Two circuit boards have to sit above a motor driver in the rear of a robot's base. Please design what carries them.

Datum is the middle of four M4 standoffs at x = ±92, y = ±46; their tops are level, 5 mm above the driver's sockets. The boards are 150 x 100 mm, centred at x = -68, and 120 x 100 mm, centred at x = 80, both at y = 0. Each has four 3.2 mm holes, 6 mm in from its edges, and needs 7 mm of air beneath.

Relays stand at x = -154 and x = 156. The base's rear cover curves round behind, with an inside radius of 282 mm about x = 0, y = -180. Leads rise in front of y = -62 and behind y = 60.

The boards are light, but someone pushes plugs in with 50 N, also near the outer ends. Indoors, dry, 50 a year.

Everything mounts in one plane, so a flat plate does the job: 2 mm aluminium 5052-H32, laser cut, with no bends. At 300 x 108 mm it holds both boards and stays 4 mm from the nearer relay and, at its rounded rear corners, 6 mm from the cover.

Four 4.5 mm holes sit over the standoffs. Eight 4.2 mm holes, placed to the boards' own holes, take pressed-in M3 standoffs 10 mm long, which leave 8 mm of air under the boards. Each board goes on from above with one screw a corner.

A window of 90 x 50 mm under one board and 70 x 44 mm under the other takes out about 40 g.

The worst plug push is at the outer end of the larger board, 45 mm beyond the standoffs. There the window and two holes leave two strips 24.5 mm wide, and a push near a corner can load one of them almost alone: 50 x 45/(24.5 x 2²/6) = 138 MPa, about 70% of this alloy's yield of 193 MPa. It holds.

CAD program (FreeCAD, mm):

```python
"""Electronics tray. The origin is the middle of the robot's axle, 180 mm in front of the standoffs' middle; z = 0 is the tray's underside."""

import FreeCAD as App
import Part
from FreeCAD import Vector

E_TRAY = (300, 108)
E_TRAY_Y = 180
E_TRAY_T = 2
E_TRAY_POSTS = [(x, y) for x in (-92, 92) for y in (134, 226)]
BOARD_EDGE = 6
POWER_BOARD, POWER_AT = (150, 100), (-68, E_TRAY_Y)
IO_BOARD, IO_AT = (120, 100), (80, E_TRAY_Y)
CLEAR = {3: 3.4, 4: 4.5, 5: 5.5, 6: 6.6, 8: 9}  # clearance holes
STANDOFF_D = 4.2
SIDES = (-1, 1)


def holes(d, points):
    """Round holes through the tray."""
    return [Part.makeCylinder(d / 2, E_TRAY_T, Vector(x, y, 0)) for x, y in points]


def rounded_plate(w, h, r, at):
    """A plate as thick as the tray, centred on at, with rounded corners."""
    plate = Part.makeBox(w, h, E_TRAY_T, Vector(at[0] - w / 2, at[1] - h / 2, 0))
    corners = [e for e in plate.Edges if e.BoundBox.ZLength > E_TRAY_T / 2]
    return plate.makeFillet(r, corners)


def board_holes(size, at=(0, 0)):
    return [(at[0] + x * (size[0] / 2 - BOARD_EDGE), at[1] + y * (size[1] / 2 - BOARD_EDGE)) for x in SIDES for y in SIDES]


BOARD_HOLES = board_holes(POWER_BOARD, POWER_AT) + board_holes(IO_BOARD, IO_AT)

tray = rounded_plate(*E_TRAY, 6, (0, E_TRAY_Y))
tray = tray.cut([
    rounded_plate(90, 50, 8, POWER_AT),
    rounded_plate(70, 44, 8, IO_AT),
    *holes(CLEAR[4], E_TRAY_POSTS),
    *holes(STANDOFF_D, BOARD_HOLES),
])

result = tray
Part.show(result)
```
